This end frame fixes a 400 W servo motor to its machine and carries the front bearing and shaft seal. Measured from the mounting face, it fits a 78 mm square seat with a 70 mm pilot 3 mm high and four M5 screws, driven from behind, on a 90 mm circle at 45°; it holds a 15 × 30 × 7 mm seal at the front and a 15 × 35 × 11 mm bearing from 6.5 to 17.5 mm behind, locked by a 15° bevelled ring 1.5 mm thick. At 18 mm behind it closes a housing bored 71 mm, drawn up by four M4 screws at ±34, ±22 mm whose tips stop 7.5 mm behind the face, while coil ends begin at 23.5 mm. The bearing loads it with 336 N sideways and 194 N forward at 75 °C; the joint must be watertight (IP65), and 6,000 are needed a year.

The brief wants accurate seats in a light, watertight frame, at a volume that pays for a die. I cast it in A380, paint it, and turn the pilot, seats and joint.

The flange is 6 mm thick. Behind it the body shrinks to a 77 mm disc with four lugs for the M4 screws, so the M5 heads have room. Four front pockets, 5 mm deep, leave a 3 mm web and 7.5 mm ribs, which avoids a thick slug of metal round the seal.

The bearing seat is 34.99 mm. Heat opens it by about 0.02 mm more than the bearing, so the bearing is bonded too. A 2 mm lip behind the seal takes the forward thrust, and the groove's 15° slope lets the ring wedge the bearing tight.

The spigot is 70.96 mm across and carries an O-ring. The M4 threads start 4 mm inside the joint, and their holes end blind, about 3 mm short of the mounting face.

CAD program (CadQuery, mm):

```python
"""Front shield."""

import cadquery as cq
from math import atan2, cos, degrees, hypot, radians, sin, sqrt, tan

FRONT_L = 18
DRAFT = 1.5
CORE_DRAFT = 3
STOCK = 0.5
CAST_R, SMALL_R = 1, 0.6
LEAD_IN = 0.5
EDGE_BREAK = 0.3
TAP_DRILL = {3: 2.5, 4: 3.3, 5: 4.2, 12: 10.5}
CLEARANCE = {2.5: 2.7, 3: 3.4, 4: 4.5, 5: 5.5}
DRILL_POINT = 140
FLANGE = 78
FLANGE_T = 6
FLANGE_CORNER_D = 100
FLANGE_BLEND = 2
BOLT_CIRCLE = 90
PILOT_D, PILOT_H = 70, 3
POCKET_OUT_D, POCKET_IN_D = 62, 38
POCKET_DEPTH = 5
POCKET_R, POCKET_DRAFT = 0.8, 5
RIB_W = 7.5
SEAL_D, SEAL_W = 30, 7  # DIN 3760 seal 15 x 30 x 7
SEAL_FLOOR = PILOT_H - LEAD_IN - SEAL_W
SHIELD_D = 77
WEB_T = 3
STIFFENER_T = 2.5
TIE_X, TIE_Y = 68, 44
TIE_LUG_W, LUG_BLEND = 9, 2
TIE_THREAD = 9
TIE_DRILLED = 10.5
TIE_LEAD_D, TIE_LEAD_L = 5.2, 4
SPIGOT_D, SPIGOT_L, SPIGOT_IN_D = 71, 5, 65.6
SPIGOT_PLAY = 0.04
GROOVE_DEPTH = 1.2
GROOVE_W = 2
GROOVE_AT = 1.6
FRONT_BEARING = (15, 35, 11)  # 6202
FRONT_SEAT = -6.5
FRONT_LIP_D, FRONT_HUB_D, FRONT_HUB_END = 27, 42, -22
FRONT_PRESS = 0.01  # K6; the seat grows 0.02 more than the ring at 75 C, so it is bonded as well
CIRCLIP_T = 1.5
CIRCLIP_BEVEL = 15
BEVEL_START_D = 34.4
CIRCLIP_GROOVE_D, CIRCLIP_RELIEF = 37.8, 0.15  # room for the ring to wedge further in
CIRCLIP_AT = FRONT_SEAT - FRONT_BEARING[2]


def polar(radius, angle):
    return radius * cos(radians(angle)), radius * sin(radians(angle))


def turned(x, y, angle):
    """The point (x, y), turned about the origin."""
    c, s = polar(1, angle)
    return x * c - y * s, x * s + y * c


def lean(depth, angle=DRAFT):
    return abs(depth) * tan(radians(angle))


def half_section(points):
    """Section to revolve about Z, from (radius, z) or (radius, z, corner radius)."""
    section = cq.Sketch().polygon([p[:2] for p in (*points, points[0])])
    for r, z, corner in (p for p in points if len(p) == 3):
        section.reset().vertices(cq.selectors.NearestToPointSelector((r, z, 0))).fillet(corner)
    return cq.Workplane("XZ").placeSketch(section.reset())


def drafted(outline, start, end, angle=DRAFT):
    """Prism of an outline at the height start, which narrows toward the height end."""
    wire = outline.val().moved(cq.Location((0, 0, start)))
    return cq.Workplane("XY").add(wire).toPending().extrude(end - start, taper=angle)


def flange_outline():
    """A square with its corners turned to a circle, and the edges between them blended."""
    r, side = FLANGE_CORNER_D / 2, FLANGE / 2
    flat = sqrt((r - FLANGE_BLEND) ** 2 - (side - FLANGE_BLEND) ** 2)
    corner = degrees(atan2(flat, side - FLANGE_BLEND))
    outline = cq.Workplane("XY").moveTo(side, -flat)
    for angle in (0, 90, 180, 270):
        outline = (
            outline.lineTo(*turned(side, flat, angle))
            .radiusArc(polar(r, angle + corner), -FLANGE_BLEND)
            .radiusArc(polar(r, angle + 90 - corner), -r)
            .radiusArc(turned(flat, side, angle), -FLANGE_BLEND)
        )
    return outline.close()


def lugged_outline(diameter, centres, width, blend=LUG_BLEND):
    """A disc with a round-ended radial lug at each centre."""
    r, w = diameter / 2, width / 2
    neck = sqrt((r + blend) ** 2 - (w + blend) ** 2)
    root = degrees(atan2(w + blend, neck))
    lugs = [(hypot(x, y), degrees(atan2(y, x))) for x, y in centres]
    outline = cq.Workplane("XY").moveTo(*polar(r, lugs[-1][1] + root))
    for reach, angle in lugs:
        outline = (
            outline.radiusArc(polar(r, angle - root), -r)
            .radiusArc(turned(neck, -w, angle), blend)
            .lineTo(*turned(reach, -w, angle))
            .threePointArc(turned(reach + w, 0, angle), turned(reach, w, angle))
            .lineTo(*turned(neck, w, angle))
            .radiusArc(polar(r, angle + root), blend)
        )
    return outline.close()


def spigot(diameter, face, length):
    """Turned spigot with its O-ring groove, from the joint face to the tip; a negative length points down."""
    way = 1 if length > 0 else -1
    r, bottom = (diameter - SPIGOT_PLAY) / 2, diameter / 2 - GROOVE_DEPTH
    near, far, tip = face + way * GROOVE_AT, face + way * (GROOVE_AT + GROOVE_W), face + length
    return [(r, face), (r, near), (bottom, near), (bottom, far), (r, far), (r, tip - way * EDGE_BREAK), (r - EDGE_BREAK, tip)]


TIE_POINTS = [(sx * TIE_X / 2, sy * TIE_Y / 2) for sx, sy in ((1, 1), (-1, 1), (-1, -1), (1, -1))]
BOLT_POINTS = [polar(BOLT_CIRCLE / 2, 45 + 90 * k) for k in range(4)]


def tapped_hole(size, thread, drilled):
    """Blind tapped hole from z = 0 up, with its drill point."""
    core = TAP_DRILL[size] / 2
    return half_section([(0, 0), (size / 2, 0), (size / 2, thread), (core, thread),
                         (core, drilled), (0, drilled + lean(core, 90 - DRILL_POINT / 2))]).revolve()


def flange_pocket():
    top, bottom = PILOT_H + 2 * STOCK, PILOT_H - POCKET_DEPTH
    flare, inset = lean(2 * STOCK, POCKET_DRAFT), lean(POCKET_DEPTH, POCKET_DRAFT)
    ring = half_section([(POCKET_IN_D / 2 - flare, top), (POCKET_OUT_D / 2 + flare, top),
                         (POCKET_OUT_D / 2 - inset, bottom), (POCKET_IN_D / 2 + inset, bottom)]).revolve()
    corner = (RIB_W / 2 - flare) / sin(radians(45))
    quarter = cq.Workplane("XY").polyline([(0, corner), (PILOT_D, corner + PILOT_D),
                                           (0, corner + 2 * PILOT_D), (-PILOT_D, corner + PILOT_D)]).close()
    pocket = ring.intersect(drafted(quarter, top, bottom, POCKET_DRAFT))
    return pocket.edges("not >Z").fillet(POCKET_R)


def front_shield_casting():
    top, floor = PILOT_H + STOCK, PILOT_H - POCKET_DEPTH - WEB_T
    joint, tip, hub_end = -FRONT_L - STOCK, -FRONT_L - SPIGOT_L - STOCK, FRONT_HUB_END - STOCK
    seal, seat = SEAL_D / 2 - EDGE_BREAK, FRONT_BEARING[1] / 2 - EDGE_BREAK
    stiffener_end = -FRONT_L + 2
    between = cq.Workplane("XY").center((FRONT_HUB_D + SPIGOT_IN_D) / 4, 0)
    rib_core = drafted(between.slot2D(RIB_W, RIB_W - 2 * STIFFENER_T + 1), floor, PILOT_H - WEB_T, POCKET_DRAFT)
    between = cq.Workplane("XY").center((FRONT_HUB_D + SPIGOT_IN_D) / 4, 0)
    stiffener = drafted(between.rect((SPIGOT_IN_D - FRONT_HUB_D) / 2 + 2, STIFFENER_T), floor + CAST_R, stiffener_end)
    pocket = flange_pocket()

    casting = drafted(flange_outline(), STOCK, -FLANGE_T)
    casting = casting.union(drafted(lugged_outline(SHIELD_D, TIE_POINTS, TIE_LUG_W), -FLANGE_T, joint))
    # pilot and spigot
    casting = casting.union(half_section([
        (0, top), (PILOT_D / 2 + STOCK, top), (PILOT_D / 2 + STOCK + lean(top, CORE_DRAFT), 0), (0, 0)]).revolve())
    casting = casting.union(half_section([
        (0, joint), (SPIGOT_D / 2 + STOCK + lean(SPIGOT_L, CORE_DRAFT), joint),
        (SPIGOT_D / 2 + STOCK, tip), (0, tip)]).revolve())
    # room for the coil ends, and the cored seats of bearing and seal
    casting = casting.cut(half_section([
        (0, tip), (SPIGOT_IN_D / 2, tip), (SPIGOT_IN_D / 2 - lean(tip - floor), floor, CAST_R),
        (FRONT_HUB_D / 2 + lean(hub_end - floor, 2), floor, CAST_R), (FRONT_HUB_D / 2, hub_end), (seat, hub_end),
        (seat - lean(hub_end - FRONT_SEAT), FRONT_SEAT - STOCK, SMALL_R), (FRONT_LIP_D / 2 - EDGE_BREAK, FRONT_SEAT - STOCK),
        (FRONT_LIP_D / 2 - STOCK, SEAL_FLOOR + STOCK), (seal - lean(SEAL_W, CORE_DRAFT), SEAL_FLOOR + STOCK, SMALL_R),
        (seal, top), (0, top)]).revolve())
    for angle in (0, 90, 180, 270):
        casting = casting.cut(pocket.rotate((0, 0, 0), (0, 0, 1), angle))
    for angle in (0, 90, 180, 270):
        casting = casting.union(stiffener.rotate((0, 0, 0), (0, 0, 1), angle))

    def stiffener_root(edge):
        """Where a stiffener meets the floor, the hub or the outer wall, but not its own free edges."""
        c = edge.Center()
        beside = min(abs(c.x), abs(c.y)) < STIFFENER_T and FRONT_HUB_D / 2 < hypot(c.x, c.y) < SPIGOT_IN_D / 2
        free = edge.geomType() == "LINE" and c.z < floor - 1e-3
        return beside and stiffener_end - 1e-3 < c.z < floor + 1e-3 and not free

    casting = casting.edges().filter(stiffener_root).fillet(SMALL_R)
    for angle in (45, 135, 225, 315):
        casting = casting.cut(rib_core.rotate((0, 0, 0), (0, 0, 1), angle))
    # cored leads of the drilled holes
    lead = half_section([(0, joint), (TIE_LEAD_D / 2, joint),
                         (TIE_LEAD_D / 2 - lean(TIE_LEAD_L, CORE_DRAFT), joint + TIE_LEAD_L + STOCK),
                         (0, joint + TIE_LEAD_L + STOCK)]).revolve()
    for x, y in TIE_POINTS:
        casting = casting.cut(lead.translate((x, y, 0)))
    return casting


PILOT_PROFILE = [(PILOT_D / 2 - EDGE_BREAK, PILOT_H), (PILOT_D / 2, PILOT_H - EDGE_BREAK), (PILOT_D / 2, 0)]
SEAL_BORE = [(SEAL_D / 2 + LEAD_IN, PILOT_H), (SEAL_D / 2, PILOT_H - 2 * LEAD_IN), (SEAL_D / 2, SEAL_FLOOR), (FRONT_LIP_D / 2, SEAL_FLOOR)]
FRONT_SEAT_R = (FRONT_BEARING[1] - FRONT_PRESS) / 2
FRONT_BORE = [(FRONT_SEAT_R + LEAD_IN, FRONT_HUB_END), (FRONT_SEAT_R, FRONT_HUB_END + LEAD_IN), (FRONT_SEAT_R, FRONT_SEAT), (FRONT_LIP_D / 2, FRONT_SEAT)]


def circlip_bevel(diameter):
    """A point on the slope by which the retaining ring wedges the bearing against its shoulder."""
    return diameter / 2, CIRCLIP_AT - CIRCLIP_T + lean((diameter - BEVEL_START_D) / 2, CIRCLIP_BEVEL)


far, tip = FLANGE_CORNER_D, -FRONT_L - SPIGOT_L
shield = front_shield_casting()
# pilot, flange face, seal bore and bearing seat
shield = shield.cut(half_section([
    (0, far), (far, far), (far, 0), *PILOT_PROFILE[::-1], *SEAL_BORE, *FRONT_BORE[::-1],
    (FRONT_HUB_D / 2 + 1, FRONT_HUB_END), (FRONT_HUB_D / 2 + 1, -far), (0, -far)]).revolve())
# joint face and spigot
shield = shield.cut(half_section([
    (far, -FRONT_L), *spigot(SPIGOT_D, -FRONT_L, -SPIGOT_L), (0, tip), (0, -far), (far, -far)]).revolve())
shield = shield.cut(half_section([
    circlip_bevel(BEVEL_START_D), circlip_bevel(CIRCLIP_GROOVE_D), (CIRCLIP_GROOVE_D / 2, CIRCLIP_AT + CIRCLIP_RELIEF),
    (BEVEL_START_D / 2, CIRCLIP_AT + CIRCLIP_RELIEF)]).revolve())
tie_hole = tapped_hole(4, TIE_THREAD, TIE_DRILLED)
for x, y in TIE_POINTS:
    shield = shield.cut(tie_hole.translate((x, y, TIE_LEAD_L - FRONT_L)))
shield = shield.cut(cq.Workplane("XY").pushPoints(BOLT_POINTS).circle(CLEARANCE[5] / 2).extrude(far, both=True))

result = shield
```
